- The floor of a wheeled stand, on which a humanoid robot stands and marches.
- Datum: the middle of the frame below, x sideways, y to the rear.
- The frame is 780 mm square, of 30 mm wide tubes, with cross tubes at y = -262, 0 and 262. It has M5 threads on the outer tubes' centre lines (375 from the middle) at -255, 0 and 255, and in the cross tubes at x = ±348.
- A post of 90 x 45 mm stands centred at y = 250.5. Its foot angles have holes for M5 at y = 202 and 299 (x = -30, 0, 30) and at x = ±71 (y = 250.5).
- Two cable clips with M3 screws sit at x = -330, y = 171 and 221.
- Loads: 530 N on one toe at y = -117; 115 N m fore and aft from the post.
- Nothing may trip the feet. Indoors; 50 a year.

A flat sheet does the job: S235, laser-cut to 780 mm square, then drilled in a jig and painted. Steel also puts 24 kg low down, under a tall load.

The toe presses between two cross tubes, 232 mm apart in the clear. If a strip 200 mm wide carries it, 530 N at mid-span gives 37 MPa in 5 mm sheet.

Five millimetres also gives the post's M5 screws six turns of thread, so no nuts are needed underneath. The post's moment pulls about 400 N on each of three screws (115 N m / 97 mm / 3).

The 18 screws into the frame are countersunk flush, so that feet slide over them. The corners have a 3 mm radius and the top edge a 0.4 mm chamfer, since hands and shins meet it.

CAD program (CadQuery, mm):

```python
"""Deck. Its top is z = 0, and y = 0 lies 45 behind the frame's middle: y here is the brief's y less 45."""

import cadquery as cq

CLEARANCE = {1.6: 1.8, 2: 2.2, 2.5: 2.8, 2.9: 3.4, 3: 3.4, 4: 4.5, 5: 5.5, 6: 6.6, 8: 9}
COUNTERSINK = 11.2  # ISO 10642 M5
EDGE_BREAK = 0.4  # ground onto the cut edges of deck and post

DECK_CLIPS = [(-330, y) for y in (126, 176)]
DECK = 780
DECK_SHEET = 5
DECK_Y = -45
TUBE = (30, 20, 3)
CROSS_TUBES, CROSS_TUBE_HOLES, EDGE_HOLES = (-262, 0, 262), (-348, 348), (-255, 0, 255)
EDGE = (DECK - TUBE[0]) / 2
DECK_SPOTS = [(x, y) for y in CROSS_TUBES for x in CROSS_TUBE_HOLES] + [p for a in EDGE_HOLES for b in (-EDGE, EDGE) for p in ((a, b), (b, a))]
DECK_SCREWS = [(x, DECK_Y + y) for x, y in DECK_SPOTS]  # tapped through both walls of the tubes
POST = (90, 45, 1090)
POST_Y = 183
ANGLE_HOLES = {"Long angle": (-30, 0, 30), "Short angle": (0,)}


def angle_screws(name):
    """The screws of a pair of foot angles into the deck."""
    middle = POST_Y + POST[1] / 2
    if name == "Long angle":
        return [(x, middle + side * (POST[1] / 2 + 26)) for side in (-1, 1) for x in ANGLE_HOLES[name]]
    return [(side * (POST[0] / 2 + 26), middle + y) for side in (-1, 1) for y in ANGLE_HOLES[name]]


deck = (
    cq.Workplane("XY")
    .center(0, DECK_Y)
    .rect(DECK, DECK)
    .extrude(-DECK_SHEET)
    .edges("|Z")
    .fillet(3)
    .faces(">Z")
    .edges()
    .chamfer(EDGE_BREAK)
)
deck = (
    deck.faces(">Z")
    .workplane(origin=(0, 0, 0))
    .pushPoints(DECK_SCREWS)
    .cskHole(CLEARANCE[5], COUNTERSINK, 90)
)
for name in ANGLE_HOLES:
    deck = deck.faces(">Z").workplane(origin=(0, 0, 0)).pushPoints(angle_screws(name)).hole(5)
deck = deck.faces(">Z").workplane(origin=(0, 0, 0)).pushPoints(DECK_CLIPS).hole(3)

result = deck
```
